- Sends stray light back up into the light guide of a small display, and holds the guide to the circuit board.
- Datum: display centre on the board's face.
- Light guide: 42.3 x 40.3 mm, lying 0.1 mm above the board, with light-turning grooves over 37.1 mm across and about 34 mm up and down.
- Two pegs of the guide, 1.8 mm across, enter the board at (−17.5, 18.4) and (17.5, −18.4) and must stay free.
- Load: the weight of guide and glass, and a few newtons toward the board from a foam gasket in front of the glass, squeezed from 1 to 0.65 mm; 5 to 40 °C.
- 500,000 a year.

With 0.1 mm between guide and board, this can only be a film. White PET reflects well, stays flat and is cheap to cut on a steel-rule die. It has adhesive around its rim on both faces, so it also fastens the guide, and the middle stays free of glue under all but the outermost grooves.

The sheet is 40 x 34.4 mm, which covers the grooved area to within 0.1 mm. The height is the one choice that matters: its edges lie 17.2 mm from the centre and the pegs begin at 17.5 mm. A sheet as tall as the guide would need two holes. This one is a plain rectangle with 0.5 mm corners, and fits either way up. It still needs careful placing: 0.3 mm too high or too low, or 1° askew, and it touches a peg, and the die's tolerance comes out of that too. Lay it between two jig pins that fill the board's peg holes.

The model, in OpenSCAD:

```openscad
// Reflector. White film, with adhesive round its rim on both faces: it holds the light guide on the board.

$fn = 96;

WINDOW = [37.8, 34.4];
LCD = [40, 38];
FILM = 0.1;

size = [LCD[0], WINDOW[1]];
corner_r = 0.5;

linear_extrude(FILM)
    offset(r = corner_r)
        offset(delta = -corner_r)
            square(size, center = true);
```
